A folding drone arm turns on an M5 screw that passes through a glass-filled nylon knuckle. The screw must not wear the nylon. I want a bearing piece for each end of the knuckle, so 8 to a drone and 24,000 a year.

Each end of the knuckle has a bore 7.0 mm in diameter and 8 mm deep. Between the two bores, over 13.8 mm, the screw passes through a 5.6 mm hole in the nylon. The lugs on either side of the knuckle are 1.6 mm from its end faces. Each lug has its own brass bush for the screw, as thick as this one and flush with the lug's inner face. A rubbery friction washer, 2 mm thick with a 6.8 mm hole, is squeezed into that gap. The screw's lock nut pulls the lugs together, and it must not be able to crush the washer further.

The arm is swung by hand, a few times a day, in dust and spray. If the joint's lock took none of the flight load, the screw would press sideways with 2.4 kN at each end.

Brass C360 runs dry against a steel screw, does not rust and turns quickly from bar.

The bush is 9.5 mm long: 8 mm in the knuckle and 1.5 mm proud. The proud end stops 0.1 mm short of the lug. If the nut is overtightened, the bush meets the lug's brass bush after 0.1 mm. In a bore 8 mm deep this stop is too weak: the bush's chamfered inner end stands on a ring of nylon from 5.6 to 6.44 mm across, 7.9 mm², which at about 150 MPa gives way at 1.2 kN. A nut drawn up with 3 N m pulls with about 3 kN, and even half of that drives the bush in and crushes the washer further. The knuckle's designer is therefore asked to run the bore right through at 7.0 mm, with a brass tube 6.9 mm outside, 5.1 mm inside and 13.8 mm long between the two bushes, so that metal carries the pull from lug to lug. The bushes' flat ends, 5.1 to 6.44 mm across, then press on the tube with 3,000 / 12.1 = 248 MPa, and half-hard C360 yields at about 310 MPa. One bush is pressed in until it stands 1.5 mm proud, the tube follows, and the other bush is pressed in against it. The proud end also centres the washer, which is stretched over it.

The bore is 5.1 mm, 0.1 mm over the screw. At 2.4 kN the screw bears on 5 x 9.5 mm with 51 MPa, and the nylon outside sees 2,400 / (7 x 7.7) = 45 MPa, for a worst case that should be brief.

The outside is 7.04 mm. A press of 0.04 mm strains the nylon little, but slackens as the nylon creeps, and a plain bush could then turn. A knurl keeps it from turning: 44 straight ridges at 0.5 mm pitch, 7.2 mm over their crests, on a band 5 mm wide at the middle of the length. They bite 0.1 mm into the bore's wall, and leave the proud end plain for the washer. Chamfers of 0.3 mm at both ends lead it in.

The part in CadQuery (millimetres):

```python
"""Pivot bush."""

import cadquery as cq

BUSH_D = 7
BUSH_BORE = 5.1
BUSH_LENGTH = 8
BUSH_PRESS, BUSH_PROUD, BUSH_CHAMFER = 0.04, 1.5, 0.3  # a light press, which strains the nylon little: the knurl holds
KNURL_D, KNURL_WIDTH, KNURL_RIDGES = 7.2, 5, 44  # over the crests; the band's width; straight ridges at 0.5 mm pitch
PIVOT_BUSH = BUSH_LENGTH + BUSH_PROUD
length = PIVOT_BUSH

body = (
    cq.Workplane("XY")
    .circle((BUSH_D + BUSH_PRESS) / 2)
    .extrude(length)
    .edges("%CIRCLE")
    .chamfer(BUSH_CHAMFER)
)

ridge = (
    cq.Workplane("XY")
    .polyline([(0, 0), (-0.2, 0.2), (-0.2, -0.2)])  # a ridge's crest, and its foot inside the bush
    .close()
    .extrude(KNURL_WIDTH)
    .val()
)
knurl = (
    cq.Workplane("XY", origin=(0, 0, (length - KNURL_WIDTH) / 2))
    .polarArray(KNURL_D / 2, 180 / KNURL_RIDGES, 360, KNURL_RIDGES)
    .eachpoint(lambda loc: ridge.moved(loc), useLocalCoordinates=True)
)

result = body.union(knurl).faces(">Z").workplane(origin=(0, 0, length)).hole(BUSH_BORE)
```
